The head of a suction pool cleaner gathers the water from two tubes into one hose swivel.

- Datum: the plane of the tubes' ends, midway between them; positive toward the hose.
- Tubes: 47 mm between centres, 30 mm bore, in a separate ASA end cap whose two sockets are 40.6 mm outside. The cap meets this part at -14.
- Swivel bush, removable by hand: its flange rests on the rim at 107. Body 54.6 mm for 7.5 mm, then 50.6. Two lugs, 22 mm wide on a 54.2 mm circle, with upper faces 10.8 mm below the rim. It goes in straight and turns 60°. A spring pip on each lug's upper face, 0.9 mm high and 9 mm behind the lug's middle as it turns home, needs a notch.
- Bumper strap: 5 mm thick, inner face 52.2 mm behind the middle, with slit-joined 7.5 mm eyes at 4 and 17.
- Loads: 30 kPa suction; 80 N pull on the bush, on 13 mm of each lug; 50 N by hand.
- Sun, chlorine. 50,000 a year.

Suction tries to flatten a hollow piece, so the section is made of four arcs: a hump over each tube and two bulging flanks. It is 108 by 76 mm at the bottom, which clears both sockets, and narrows to a round neck. The wall is 2.5 mm across the section, kept even at the creases. Square to the skin it thins to about 2 mm where the front slopes in to the neck, and ten dimples in the flanks leave 1.7 mm.

ASA stands the sun and can be cemented to its cap. The mould splits in the tubes' plane, with one core from the open bottom and one from the neck.

In the neck a ledge, 2.5 mm thick with a 51 mm bore, has two gaps for the bush's lugs. After 60° they lie under it with 0.3 mm of play, against a stop. Each lug laps the ledge by 1.6 mm, so 80 N acts on 2 × 13 × 1.6 = 42 mm², or 1.9 MPa. Notches in the ledge catch the pips.

Two barbed pegs on a flat perch take the strap's eyes.

The part in CadQuery (millimetres):

```python
"""Head. Leads both tubes into the swivel, and carries the strap's top end.

X runs along the tubes toward the hose, and the datum, the plane of the tubes' ends, is at X = 523. Y = 0 is midway between the tubes; the strap is on the -Y side.
"""

import math
import cadquery as cq

wall = 2.5
least_draft = 0.6
play = 0.2  # between mouldings that nest
rib_t = 2.2
peg_d = 7
peg_barb = 0.6
head_peg_tip = (2.4, 7)
head_rows = [(509, 56.8, 43, 22.6, 38, -36, 28.5, -51.3), (524, 56.3, 41, 22.7, 37.2, -34.3, 27.7, -50.8), (553, 55.3, 35, 22.2, 35.3, -29, 25.9, -49.7),
             (583, 52.8, 27.5, 20.3, 32.8, -23.7, 23.5, -46.3), (611, 42, 23.4, 19, 30.6, -21.6, 21.6, -37), (627, 29.5, 22.6, 18.8, 29.5, -20.8, 20.8, -29.5)]
head_seam = head_rows[0][0]
head_top = 630
head_neck_s = 619
head_neck_r = 31.5
dimple_s, dimple_pitch, dimple_r, dimple_y = 520, 13.5, 3, (37.4, 36.7, 35.8, 34.7, 33.5)
head_perch_s, head_perch_v, head_perch_y = (head_seam + 1, 549), -52.2, 4.5
strap_trim = 13  # the pegs' pitch; the strap has a spare eye one pitch below its other two, so its top end may be cut back by as much
head_pegs = (540 - strap_trim, 540)
bearing_d, bearing_seat_l, bearing_nose_d = 54.6, 7.5, 50.6
sleeve_l = bearing_seat_l + 0.5 + wall  # its last wall's thickness is the ledge that the lugs hook under
bayonet_w = 22
bayonet_h = 3.5
bayonet_turn = 60
pip_y, pip_h, pip_crest, pip_ramp = bayonet_w / 2 - 2, 0.9, 0.8, 35  # its pip clicks into a notch in the ledge as the lug meets its stop
strap_t = 5


def tan(degrees):
    return math.tan(math.radians(degrees))


def taper(length):
    return length * tan(least_draft)


def turned(points):
    """A round piece about the X axis, from half its section (x, radius)."""
    return cq.Workplane("XY").polyline(points).close().revolve(360, (0, 0, 0), (1, 0, 0))


def mirrored(points):
    """Points on the +y side, followed by their images."""
    return [*points, *[(x, -y) for x, y in reversed(points) if y]]


def rib(ends, v, reach, t=rib_t):
    """A rib that stands out to both sides of the middle plane, with its draft."""
    root, tip = t / 2, t / 2 - taper(reach)
    points = [(v - tip, -reach), (v + tip, -reach), (v + root, 0), (v + tip, reach), (v - tip, reach), (v - root, 0)]
    return cq.Workplane("YZ", origin=(ends[0], 0, 0)).polyline(points).close().extrude(ends[1] - ends[0])


def strap_peg(tip, point):
    """A peg along Z, barbed above the strap, and fluted from both sides to keep its walls even."""
    r, grip = peg_d / 2, strap_t + 0.3
    peg = (
        cq.Workplane("XZ")
        .polyline([(0, -1), (r, -1), (r, grip), (r + peg_barb, grip), (r + peg_barb, grip + 0.6), (point / 2, grip + tip), (0, grip + tip + point / 20)])
        .close()
        .revolve(360, (0, 0, 0), (0, 1, 0))
    )
    flute_h = grip + tip / 2
    for way in (1, -1):
        flute = cq.Workplane("XZ").workplane(offset=way * wall / 2).center(0, flute_h / 2).rect(rib_t, flute_h).extrude(way * r)
        peg = peg.cut(flute)
    return peg


def head_section(row, inset=0.0):
    """Four arcs: a hump over each tube, and the two flanks. Set in, they meet in mitres, so that the wall stays even at the creases."""
    s, front, v0, y0, half, v1, y1, rear = row
    points = [cq.Vector(*point) for point in mirrored([(front, 0), (v0, y0), (0, half), (v1, y1), (rear, 0)])]
    centres = [cq.Edge.makeThreePointArc(points[k - 1], points[k], points[k + 1]).arcCenter() for k in range(0, 8, 2)]
    for k, point in enumerate(points):
        a, b = ((point - centres[arc // 2 % 4]).normalized() for arc in (k, k + 1))
        points[k] = point - (a + b) * (inset / (1 + a.dot(b)))
    figure = cq.Workplane("YZ", origin=(s, 0, 0)).moveTo(points[-1].x, points[-1].y)
    for k in range(0, 8, 2):
        figure = figure.threePointArc(points[k], points[k + 1])
    return figure.close().val()


def head_form(inset):
    return cq.Workplane(obj=cq.Solid.makeLoft([head_section(row, inset) for row in head_rows]))


def pip_figure(z):
    """A pip, or its notch, with a ramp to either side."""
    flanks = mirrored([(z + pip_h, pip_crest / 2), (z, pip_crest / 2 + pip_h / tan(pip_ramp))])
    return cq.Workplane("YZ").polyline([(pip_y + y, height) for height, y in flanks]).close()


def bayonet_ledge():
    """The ledge in the head's neck, with two gaps for the lugs; under it are the notches and the stops."""
    bore, r, half = bearing_nose_d / 2 + play, bearing_d / 2 + 1.5, bayonet_w / 2 + play
    notch = pip_figure(-0.1).extrude(r)
    stop = cq.Workplane("XY").box(bore - 0.5, 2, bayonet_h - 1, centered=False).translate((0, -half - 2, 1 - bayonet_h))
    ledge = cq.Workplane("XY").circle(r).extrude(wall)
    for angle in (0, 180):
        ledge = ledge.cut(notch.rotate((0, 0, 0), (0, 0, 1), angle))
        ledge = ledge.union(stop.rotate((0, 0, 0), (0, 0, 1), angle))
    ledge = ledge.cut(cq.Workplane("XY").circle(bore).extrude(1.5 * bayonet_h, both=True))
    gaps = cq.Workplane("XY").box(3 * r, 2 * half + 0.6, 3 * wall).rotate((0, 0, 0), (0, 0, 1), bayonet_turn)
    return ledge.cut(gaps)


shoulder, sleeve, inner = head_rows[-1][0], bearing_d / 2 + play, head_top - sleeve_l

neck = turned([(head_neck_s, 0), (head_neck_s, head_neck_r - 2), (head_neck_s + 1, head_neck_r), (head_top, head_neck_r - 1), (head_top, 0)])
neck = neck.faces(">X").edges().fillet(1.5)
head = (
    head_form(0)
    .union(neck)
    .union(rib(head_perch_s, head_perch_v + 1.9, head_perch_y, 3.8))
    .cut(head_form(wall))
)

# the seat of the bearing
head = head.union(turned([(inner, 0), (inner, sleeve + 1.7), (shoulder + 0.5, sleeve + 1.9), (shoulder + 0.5, 0)]))
head = head.cut(turned([(inner, 0), (inner, sleeve), (head_top - 0.5, sleeve + taper(sleeve_l)), (head_top, sleeve + 0.6), (head_top, 0)]))
ledge_place = cq.Location(cq.Plane(origin=(inner, 0, 0), xDir=(0, 1, 0), normal=(1, 0, 0)))
head = head.union(cq.Workplane(obj=bayonet_ledge().val().moved(ledge_place)))

dimples = (
    cq.Workplane("XZ", origin=(0, 2, 0))
    .pushPoints([(dimple_s + k * dimple_pitch, way * (y + dimple_r - 0.8)) for k, y in enumerate(dimple_y) for way in (1, -1)])
    .sphere(dimple_r, combine=False)
)
head = head.cut(dimples)

peg = strap_peg(*head_peg_tip).rotate((0, 0, 0), (1, 0, 0), 90)
for s in head_pegs:
    head = head.union(peg.translate((s, head_perch_v, 0)))

result = head
```
